Three inductive sensors watch the steering angle at each wheel of a four-wheeled vehicle, and each needs a holder that comes down from below with its sensor in it; that makes 600 a year. The sensor is M12 × 1 and 30 mm long, made for flush mounting in steel, with a lock nut 17 across flats. It looks down out of the underside of a 20 mm steel plate, through which a window of 52 × 24 mm lets nut and plug pass; M4 threads lie ±33 mm from its centre, and the plate may be recessed around it by up to 90 × 34 mm and 6 deep. A bolt head sweeps by 2 mm below the underside, so nothing may stand proud.

With only 2 mm to the passing bolt head, holder, screws and sensor face all have to end level with the plate's underside. I make the holder a flat piece of 4 mm S235, sunk in a recess of the same depth.

Four millimetres give the M12 × 1 thread four turns, and the lock nut behind does the holding. They also hide the M4 countersinks, which are 2.25 deep. The sensor is set flush on the bench, so it never has to be adjusted inside the vehicle.

The outline is 84 × 30 with 9 mm corners, which a milling cutter can match in the recess. It covers the 52 × 24 window and leaves 9 mm from each screw's centre to the end. Steel is harmless around a flush-mounted sensor. Laser cutting, one tapped hole and two countersinks make it; zinc protects it.

The part in build123d (millimetres):

```python
"""Sensor holder. The sensor is locked in it on the bench, flush with the face on z = 0."""

from math import dist
from build123d import *

SENSOR_D = 12
HOLDER = (84, 30, 4)
HOLDER_R = 9
HOLDER_SCREWS = 66
COMB_SCREWS = 156
POWER_SCREWS = 58
CLEAR = {3: 3.4, 4: 4.5, 5: 5.5, 6: 6.6, 8: 9, 10: 11, 12: 13.5}
SUNK_HEAD = 9  # ISO 10642 M4
HOLDER_HOLES, COMB_HOLES, POWER_BOLTS = ([(side * pitch / 2, 0) for side in (-1, 1)] for pitch in (HOLDER_SCREWS, COMB_SCREWS, POWER_SCREWS))


def chamfered(section):
    """The corners of a half section as (radius, z), with their chamfers cut."""
    corners, out = [(p[0] / 2, p[1]) for p in section], []
    for i, (here, given) in enumerate(zip(corners, section)):
        for other in (corners[i - 1], corners[(i + 1) % len(corners)]) if len(given) > 2 else (None,):
            out.append(tuple(a + (b - a) * given[2] / dist(here, other) for a, b in zip(here, other)) if other else here)
    return out


def half_section(section):
    with BuildSketch(Plane.XZ) as sketch:
        with BuildLine():
            Polyline(chamfered(section), close=True)
        make_face()
    return sketch.sketch


def turn(section, mode=Mode.ADD):
    revolve(half_section(section), Axis.Z, mode=mode)


def rounds(spots, d, z0, z1, plane=Plane.XY, mode=Mode.ADD):
    with BuildSketch(plane.offset(z0)) as sketch:
        with Locations(*spots):
            Circle(d / 2)
    extrude(sketch.sketch, z1 - z0, dir=plane.z_dir, mode=mode)


def blocks(spots, width, depth, z0, z1, radius=0, plane=Plane.XY, mode=Mode.ADD):
    with BuildSketch(plane.offset(z0)) as sketch:
        with Locations(*spots):
            RectangleRounded(width, depth, radius) if radius else Rectangle(width, depth)
    extrude(sketch.sketch, z1 - z0, dir=plane.z_dir, mode=mode)


def holes(spots, d, z0, z1, plane=Plane.XY):
    rounds(spots, d, z0, z1, plane, Mode.SUBTRACT)


def countersunk(spots, mouth, far):
    """For M4 screws."""
    depth = (SUNK_HEAD - CLEAR[4]) / 2 * (1 if far > mouth else -1)
    with BuildPart() as cutter:
        turn([(0, mouth), (SUNK_HEAD, mouth), (CLEAR[4], mouth + depth), (CLEAR[4], far), (0, far)])
    with Locations(*spots):
        add(cutter.part, mode=Mode.SUBTRACT)


ORIGIN = [(0, 0)]

with BuildPart() as part:
    blocks(ORIGIN, *HOLDER[:2], 0, HOLDER[2], HOLDER_R)
    holes(ORIGIN, SENSOR_D, 0, HOLDER[2])
    countersunk(HOLDER_HOLES, 0, HOLDER[2])

result = part.part
```
